- Sets a pusher propeller back from its engine so that it clears the aircraft's body.
- Datum: the engine's flange face, measured aft.
- Flange: 72 mm across, with six M8 threads on a 54 mm circle and a central pilot 20 mm in diameter, 6 mm high.
- The body ends 48 mm behind the datum. The propeller's hub must stay at least 25 mm clear of it.
- The engine tilts in its mount by up to 10°, propeller end down, about an axis 57 mm ahead of the datum.
- Wooden propeller: 30 mm centre bore, hub 50 mm thick, six holes on the same circle. The bolts run through a 6 mm crush plate, hub and spacer into the flange.
- 26 N m at 6,500 rpm, 28 N m at peak, with the pulses of a two-cylinder engine.
- Four a year; heat from the engine, rain.

At 6,500 rpm the propeller has to run true, so the pilots and both faces matter most. All are round about one axis, which makes this a turned part, in 7075-T6 for low weight and hard faces under the bolts' clamp.

The length is 78 mm, which puts the hub 30 mm behind the body with the engine level. At the full 10° of tilt the lower edge of the 84 mm hub comes to 21 mm behind the plane of the body's end, but the body is open there, and its rim stays about 40 mm away. The outside is 72 mm, the same as the flange, and gives the wood a broad seat. In front, a 20.05 mm bore centres on the engine's pilot. At the back a boss of 29.9 mm, 10 mm long, centres the propeller.

The bolts clamp the whole stack, so torque passes by friction between the faces: 28 N m at 27 mm radius is about 1 kN. That is the mean over a turn, and the firing pulses peak at several times it. The wood sets the limit: beech bears about 8 N/mm² across its grain, or 18 kN on this seat of 2,230 mm², and at a friction of 0.2 that holds 3.6 kN, or about 96 N m. Whether the pulses stay below this is open. Get their peak torque from the engine's maker before the first run; above 96 N m the joint needs drive bushes round the bolts at both ends of the spacer, let into spacer and hub behind and into spacer and flange in front. The front face has the same clamp, and steel on aluminium can't be counted on to grip better. The engine's maker has to bore the flange for them. The bolt holes are 8.5 mm, so the pilots do the centring and the bolts don't fight them. Six 12 mm holes between them take out about 150 g, which would otherwise hang on the end of the crankshaft.

The part in CadQuery (millimetres):

```python
"""Propeller spacer."""

import cadquery as cq

PROP_CIRCLE = 54
PROP_FLANGE = 72
PROP_PILOT = 20
PROP_SPACER = 78

bore = PROP_PILOT + 0.05
pilot = PROP_PILOT + 9.9
edge = 0.5

PROP_SPACER_OUTLINE = [
    (bore / 2, 0),
    (PROP_FLANGE / 2 - edge, 0),
    (PROP_FLANGE / 2, edge),
    (PROP_FLANGE / 2, PROP_SPACER - edge),
    (PROP_FLANGE / 2 - edge, PROP_SPACER),
    (pilot / 2, PROP_SPACER),
    (pilot / 2, PROP_SPACER + 10 - edge),
    (pilot / 2 - edge, PROP_SPACER + 10),
    (bore / 2, PROP_SPACER + 10),
]

result = (
    cq.Workplane("XZ")
    .polyline(PROP_SPACER_OUTLINE)
    .close()
    .revolve(360, (0, 0, 0), (0, 1, 0))
    .copyWorkplane(cq.Workplane("XY", origin=(0, 0, PROP_SPACER)))
    .polarArray(PROP_CIRCLE / 2, 0, 360, 6)
    .hole(8.5, PROP_SPACER + 1)
    .copyWorkplane(cq.Workplane("XY", origin=(0, 0, PROP_SPACER)))
    .polarArray((PROP_CIRCLE - 4) / 2, 30, 360, 6)
    .hole(12, PROP_SPACER + 1)
)
```
